A short link pulls the right jaw of a small robot gripper shut, with 4.5 N when the servo stalls; 2,000 a year are needed. From the servo's shaft, with x forward and y to the right, an M3 screw fixed in the jaw is at (39.4, 8.4) mm when shut and (36.7, 16.1) when open, and the crank below the link has its pin 40 mm from the shaft, in an end 8 mm wide. The link has 3.2 mm of height between crank and jaws; the jaw screw's 5.6 mm head hangs beside the crank, the crank's M3 screw comes up from below and must not pass the link's top, and the link must stay clear of the left jaw, whose finger edge lies at y = -4.7 when shut.

Two neighbours set the length between pins. Under 6.8 mm, the jaw screw's head (2.8 mm radius) would meet the crank's edge (4 mm from its centre line). Much over 9 mm, the link's end would reach the left finger. At 7.5 mm there is about 0.7 mm at the head and 1.6 mm at the finger with the jaws shut.

At this length the link also stands nearly square to the crank through the whole stroke, so the servo's force goes into the pull.

It is a bar 8 mm wide with round ends, laser-cut from 3 mm cast acrylic, which leaves 0.1 mm above and below. The jaw end has a 3.2 mm running hole. The crank end has a 2.6 mm hole in which its screw forms a thread, so the screw can be stopped just below the top face.

The pull gives 4.5 / (4.8 x 3) = 0.3 MPa beside the larger hole.

The part in CadQuery (millimetres):

```python
"""Gripper link. The origin is the middle of the crank end's hole, on the underside, not the servo's shaft; x runs to the jaw end's hole, and z points up from the crank to the jaws."""

import cadquery as cq

T = 3.0  # cast acrylic sheet, bought between 2.9 and 3.1
RUN_D = 3.2  # an M3 screw passes or runs here
BITE_D = 2.6  # an M3 screw forms its own thread here, which grips it and keeps a pivot's end play set
ROD_W = 8.0
GRIP_LINK = 7.5


length = GRIP_LINK
root_d = BITE_D

result = (
    cq.Workplane("XY")
    .center(length / 2, 0)
    .slot2D(length + ROD_W, ROD_W)
    .extrude(T)
    .cut(cq.Workplane("XY").circle(root_d / 2).extrude(T))
    .cut(cq.Workplane("XY").center(length, 0).circle(RUN_D / 2).extrude(T))
)
```
